Upper support of a fixed aluminium ladder on the rear wall of a service vehicle. 12 a year.

Datum: wall face, on the ladder's centre line, at the height of the wall threads.
- Wall: two M8 threads, 170 mm apart, side by side.
- Ladder: 302 mm wide outside; its rails are 50 mm deep and centred 140 mm from the wall.
- Each rail has two M6 threads in its outer side, 12 mm above and below the datum.
- A second support 1,057 mm lower keeps the ladder from tipping.
- Climber 1,200 N; assume this support carries all of it.
- Boots, rain and washing, so paint would soon chip. No sharp ends beyond the rails.

Boots would scrape paint off, so I use bare 304, passivated. A U embraces the ladder: one 4 mm strip, laser-cut and bent twice, with 302 mm between its arms.

The strip stands on edge, 45 mm high, because the load is vertical. With 600 N on each arm at about 136 mm, the bending reaches 82 N m. It peaks at the rail, because the back gives in twist, and there the two screw holes leave about 1,000 of the strip's 1,350 mm³: 82,000 N mm / 1,000 mm³ = 82 MPa, well under the 210 MPa at which 304 yields. Laid flat, the same strip would be eleven times weaker.

The flat back is soft in twist and can't keep the ladder from tipping. The second support does. A climber's weight hangs about 300 mm further out than the rails, so 1,200 N × 440 / 1,057 pulls the upper bolts with about 500 N, still little for two M8. The back feels it more. Each arm pulls with 250 N, 68 mm outside its bolt, and bends the strip the weak way: 17,000 N mm / 96 mm³ beside the 9 mm hole = 177 MPa. The climber's weight adds 600 N × 68 mm / 1,340 mm³ = 30 MPa. That makes up to 207 MPa, the highest stress in the part and only just under 210 MPa, though the arms, held by the rails, take some of it off.

The arms reach 165 mm, exactly to the outer face of the rails, so nothing sticks out toward the climber. At the sides they stand 4 mm proud of the rails, though, just where hands slide along, and square laser-cut corners would be sharp ends there. So the four corners are rounded to 10 mm, and all edges are deburred. The back has two 9 mm holes for the wall, and each arm has two 6.6 mm holes, one above the other, that keep the rail from turning.

The part in CadQuery (millimetres):

```python
"""Top ladder bracket."""

import cadquery as cq

LENGTH = 3500
LADDER_RAIL = (50, 25, 3)
LADDER_X = 3640
LADDER_WIDTH = 302
LADDER_BAND = 45
LADDER_BOLTS = 24
LADDER_HOLES = 170
CLEAR = {3: 3.4, 4: 4.5, 5: 5.5, 6: 6.6, 8: 9, 10: 11, 12: 13.5, 16: 17.5}


def ladder_bracket(wall, reach):
    """Its origin lies on its back, which stands at x = wall."""
    half = LADDER_WIDTH / 2 + 4
    thick, radius = 4, 5
    inside = (
        cq.Workplane(origin=(thick, 0, 0))
        .box(reach - wall, 2 * (half - thick), LADDER_BAND, centered=(False, True, True))
        .edges("|Z and <X")
        .fillet(radius)
    )
    bolts = (
        cq.Workplane("XZ", origin=(LADDER_X - wall, 0, 0))
        .rarray(1, LADDER_BOLTS, 1, 2)
        .circle(CLEAR[6] / 2)
        .extrude(half, both=True)
    )
    return (
        cq.Workplane()
        .box(reach - wall, 2 * half, LADDER_BAND, centered=(False, True, True))
        .edges("|Z and <X")
        .fillet(radius + thick)
        .cut(inside)
        .cut(bolts)
    )


wall_holes = cq.Workplane("YZ").rarray(LADDER_HOLES, 1, 2, 1).circle(CLEAR[8] / 2).extrude(4)

result = (
    ladder_bracket(LENGTH, LADDER_X + LADDER_RAIL[0] / 2)
    .cut(wall_holes)
    .edges("|Y and >X")
    .fillet(10)  # the arms' corners, where hands slide along; deburr all edges
)
```
